This is the removable outer side plate of a rubber track unit, 80 a year, one pattern for left and right. Keep it light.

x runs forward from the sprocket's axis, z up from the ground. The track's inside runs round radius 75 at (0, 155), 65 at (691, 165), and 50 at (118, 65) and (598, 65). Stones and hoses can push it in by 30.

M8 screws enter wheel axles at x 118, 278, 438 and 598, z 65; ties at 163, 318 and 473, z 150; and a tensioner bar at (561, 165), which pushes with 1.4 kN. The front axle's M8 screw slides 12 each way about (691, 165), and its cover is locked by M5 screws at x 655 and 620.

At the sprocket a 50 mm bearing cap shifts up to 1.2 any way before four M4 screws on a 64 circle fix it. A spanner must swing 60° on an M10 nut and bolt head at x 504 to 549, z 165, with the plate on.

The outline follows the track's inside at a distance of 35 mm, so a track pushed in by 30 still doesn't touch it. That gives a plate about 761 long and 145 high.

I take 6 mm 5052 aluminium, laser-cut, drilled, tapped and powder coated. It weighs a third of the same plate in steel. The tensioner's 1.4 kN on an 8 mm screw is 1400 / (8 × 6) = 29 MPa at the hole, so aluminium is strong enough.

The fixed screws get 9 mm holes. The front axle gets a slot 33 by 9, which is 12 mm of travel each way. The bearing cap's hole is 52.4 mm, so the cap can find its place from the shaft. The M4 and M5 threads are cut in the plate itself.

For the spanner, a notch 54.5 wide opens at the top edge and reaches 30 below the bolt. The plate is still 85 mm deep under it.

The model, in CadQuery:

```python
"""Outer plate."""

import math
import cadquery as cq

CLEAR = {2: 2.4, 3: 3.4, 4: 4.5, 5: 5.5, 6: 6.6, 8: 9.0, 10: 11.0}
TRACK_T = 9
RIB_H = 6
SPROCKET_AT = (378, 155)
SPROCKET_R = 75
IDLER_AT, IDLER_R, ROAD_R, ROAD_XS = (-313, 165), 65, 50, (-220, -60, 100, 260)
ROAD_Z = RIB_H + TRACK_T + ROAD_R
PLATE_T = 6
OUTER_PLATE_GAP = 35
JACK_X = -183
JACK_BAR = 25
TENSION_TRAVEL = 12
SPANNER_ROOM = 30
IDLER_PLATE_SCREWS = (36, 71)
BEARING_CAP_CIRCLE = 32
CAP_SPIGOT = 25
CAP_FLOAT = 1.2

AXLES = [(x, ROAD_Z) for x in ROAD_XS]
FRAME_TIES = [(-95, 150), (60, 150), (215, 150)]

TRACK_WHEELS = [(*SPROCKET_AT, SPROCKET_R), (*IDLER_AT, IDLER_R), (ROAD_XS[0], ROAD_Z, ROAD_R), (ROAD_XS[-1], ROAD_Z, ROAD_R)]


def wrap(grow):
    """The way round the wheels, so far outside their treads."""
    def touch(a, b):
        angle = math.atan2(b[1] - a[1], b[0] - a[0]) - math.acos((a[2] - b[2]) / math.dist(a[:2], b[:2]))
        return cq.Vector(math.cos(angle), math.sin(angle))

    line = cq.Workplane("XY")
    for k, wheel in enumerate(TRACK_WHEELS):
        after = TRACK_WHEELS[(k + 1) % len(TRACK_WHEELS)]
        come, go, centre = touch(TRACK_WHEELS[k - 1], wheel), touch(wheel, after), cq.Vector(*wheel[:2])
        start, crown, end = [
            (centre + way * (wheel[2] + grow)).toTuple()[:2] for way in (come, (come + go).normalized(), go)
        ]
        line = line.lineTo(*start) if k else line.moveTo(*start)
        line = line.threePointArc(crown, end)
    return line.close()


def track_plate(gap, bore):
    """The outline, the M8 holes, the axle's slot and the bearing cap's hole. Here x runs backward, with the sprocket's axis at 378:
    the brief's x is 378 less this x, and its z is y."""
    return (
        wrap(-gap)
        .extrude(PLATE_T)
        .pushPoints(AXLES + FRAME_TIES + [(JACK_X, IDLER_AT[1])])
        .circle(CLEAR[8] / 2)
        .cutThruAll()
        .pushPoints([IDLER_AT])
        .slot2D(2 * TENSION_TRAVEL + CLEAR[8], CLEAR[8])
        .cutThruAll()
        .pushPoints([SPROCKET_AT])
        .circle(bore / 2)
        .cutThruAll()
    )


part = (
    track_plate(OUTER_PLATE_GAP, 2 * (CAP_SPIGOT + CAP_FLOAT))
    .pushPoints([(IDLER_AT[0] + x, IDLER_AT[1]) for x in IDLER_PLATE_SCREWS])
    .circle(5 / 2)
    .cutThruAll()
)

cap_screws = (
    cq.Workplane("XY", origin=(*SPROCKET_AT, 0))
    .polarArray(BEARING_CAP_CIRCLE, 45, 360, 4)
    .circle(4 / 2)
    .extrude(PLATE_T)
)

# Open at the top, over lock nut and bolt head: a spanner swings 60 degrees in it
window_x0, window_x1 = JACK_X + JACK_BAR / 2 - 1, FRAME_TIES[0][0] - 22
window = (
    cq.Workplane("XY", origin=(window_x0, IDLER_AT[1] - SPANNER_ROOM, 0))
    .box(window_x1 - window_x0, SPANNER_ROOM + IDLER_R, PLATE_T, centered=False)
    .edges("|Z")
    .fillet(4)
)

result = part.cut(cap_screws).cut(window)
```
